Between the two roller pairs of a welding wire feeder, the 1.2 mm wire must not buckle. The same spot has to anchor the bolt that presses the rollers together.

- Datum: the face of the drive plate, z = 0; the wire runs at z = 17 and height 0.
- Roller gears on both sides leave 23.4 mm along the wire. Pressure arms pass above height 33. From below, the teeth of the feed pinion reach height −8.8.
- Bolt: a bought swing bolt with an eye 14 mm across and 7 wide, on a 6 mm pin parallel to the wire at height 10, z = 20. It pulls upward with up to 200 N and swings out toward positive z. A nut fixed on it starts 18.2 mm from the pin's axis.
- The plate, 15 mm thick, has two 4.5 mm holes at heights 10 and 20, midway between the pairs, for screws from behind.
- Everything here is at welding voltage, except the feed motor and its screws. The head of one sits in a pocket of the plate at height −3.3, 3 mm behind the face, and must not be touched. 300 a year.

One block can do both jobs. I make it 20 mm along the wire, which leaves 1.7 mm to the gears on each side, from height −7 to 26, under the arms, and 27.5 mm deep. The foot stays 1.8 mm above the pinion, and the flat back 3 mm off the motor's screw. The top front edge is √(16² + 7.5²) = 17.7 mm from the pin's axis, so the bolt's nut swings past it with 0.5 mm to spare.

The wire passes through a 2 mm bore. Its entry is opened to 4 mm, so a fresh wire end finds its way in.

A slot 7.2 mm wide, open at the front and top, takes the eye. Its floor is at height 2.5, which leaves 1.5 mm of metal over the wire's bore and stops the bolt when it is swung out. The pin sits in the 6.4 mm cheeks on both sides: 200 / (2 × 6.4 × 6) is under 3 MPa. Two M4 threads in the back take the screws.

Brass lets steel wire slide without scoring and is easy to drill. The block is sawn from flat bar; the slot is milled, and holes and threads are made in a jig. The pin's bore is reamed to 6 N7, so that a pin of 6 m6 is always a press fit in it, by 0.008 to 0.028 mm.

The model, in CadQuery:

```python
"""Centre guide. Leads the wire from the first pair of grooves into the second, and carries the eye bolt.

x runs along the wire, y is the height, and z = 0 is the face of the drive plate.
The wire, at height 0 in the brief, lies at y = 548 here, and the guide's middle at x = -80.5.
"""

import cadquery as cq

POST_SCREWS = tuple((x, z) for x in (-14, -147) for z in (396, 564))  # x and y of the drive plate's posts; the guide stands midway between them along x
WIRE_Z = 548
DRIVE_Y = 17
DRIVE_X = sum(x for x, _ in POST_SCREWS) / 4
EYE = (6, 14, 7)
EYE_AT = (WIRE_Z + 10, 20)
GUIDE_BORE = 2
CENTRE_GUIDE = (20, (WIRE_Z - 7, WIRE_Z + 26), 27.5)  # width, foot and top, depth
CENTRE_GUIDE_SCREWS = (4, ((DRIVE_X, WIRE_Z + 10), (DRIVE_X, WIRE_Z + 20)))  # thread, places


def eye_slot(height):
    """Its floor, in the centre guide."""
    wide = EYE[2] + 0.2
    front, rear = CENTRE_GUIDE[2] + 4, EYE_AT[1] - EYE[1] / 2 - 0.5
    return (
        cq.Workplane("ZX", origin=(DRIVE_X, EYE_AT[0] - EYE[1] / 2 - 0.5, 0))
        .center((front + rear) / 2, 0)
        .slot2D(front - rear + wide, wide)
        .extrude(height)
    )


wide, (low, high), deep = CENTRE_GUIDE
m, spots = CENTRE_GUIDE_SCREWS

screw_holes = cq.Workplane("XY").pushPoints(spots).circle(m / 2).extrude(EYE_AT[1] - EYE[1] / 2)

guide = (
    cq.Workplane("XY", origin=(DRIVE_X, (low + high) / 2, 0))
    .box(wide, high - low, deep, centered=(True, True, False))
    .cut(eye_slot(high - low))
    .faces(">X").workplane(origin=(DRIVE_X, *EYE_AT))
    .hole(EYE[0])
    .faces("<X").workplane(origin=(DRIVE_X, WIRE_Z, DRIVE_Y))
    .cskHole(GUIDE_BORE, 2 * GUIDE_BORE, 90)
    .cut(screw_holes)
)

result = guide
```
